Floor and roof of a robot's head are flat 1 mm sheets that must be held parallel, 51 mm apart between their inner faces. Four of these posts do that in each head, 80 a year.

- Each end is fastened by an M3 × 6 screw through a 3.2 mm hole in the sheet.
- The nearest side wall is 5 mm from the post's centre line.
- The roof comes off for repair, so the threads are used repeatedly.
- Load: a hand pressing on the roof with 100 N, at worst all on one post.
- The head is lifted by the robot, so keep the post light.
- Dry rooms.

The screw reaches 5 mm into the post after passing the 1 mm sheet. I tap M3 to 7 mm at each end, so it never bottoms, and drill to 10 mm to leave room for the tap.

A diameter of 5 mm leaves 1 mm of wall round the thread and 2.5 mm to the nearest side wall. On the chamfered end faces, 100 N on 7.2 mm² is 14 MPa, so nothing thicker is needed.

6061 is light and cuts clean threads. The post is sawn from 5 mm bar, then one lathe program faces, chamfers, drills and taps each end in turn. The facing sets the 51 mm length, which keeps the sheets parallel.

The part in build123d (millimetres):

```python
"""Head post."""

from build123d import *

SHEET = 1.5  # of the robot's body behind the head; the head's own sheets are 1
HALF = 27  # centre line to the outside of that body
INSIDE = HALF - SHEET  # centre line to the inner face of the head's floor or roof
HEAD_POST_D, HEAD_POST_LENGTH, HEAD_POST_THREAD, HEAD_POST_DRILL, HEAD_POST_CHAMFER = 5, 2 * INSIDE, 7, 10, 0.3
DRILL_POINT = 0.75
LOW = (Align.CENTER, Align.CENTER, Align.MIN)
HIGH = (Align.CENTER, Align.CENTER, Align.MAX)

with BuildPart() as post:
    Cylinder(HEAD_POST_D / 2, HEAD_POST_LENGTH, align=LOW)
    chamfer(post.edges().filter_by(GeomType.CIRCLE), HEAD_POST_CHAMFER)
    with Locations(Pos(0, 0, HEAD_POST_LENGTH), Rot(180, 0, 0)):  # M3 at each end
        Cylinder(1.25, HEAD_POST_DRILL, align=HIGH, mode=Mode.SUBTRACT)
        Cylinder(1.5, HEAD_POST_THREAD, align=HIGH, mode=Mode.SUBTRACT)
        with Locations((0, 0, -HEAD_POST_DRILL)):  # the drill's point
            Cone(0, 1.25, DRILL_POINT, align=HIGH, mode=Mode.SUBTRACT)

result = post.part
```
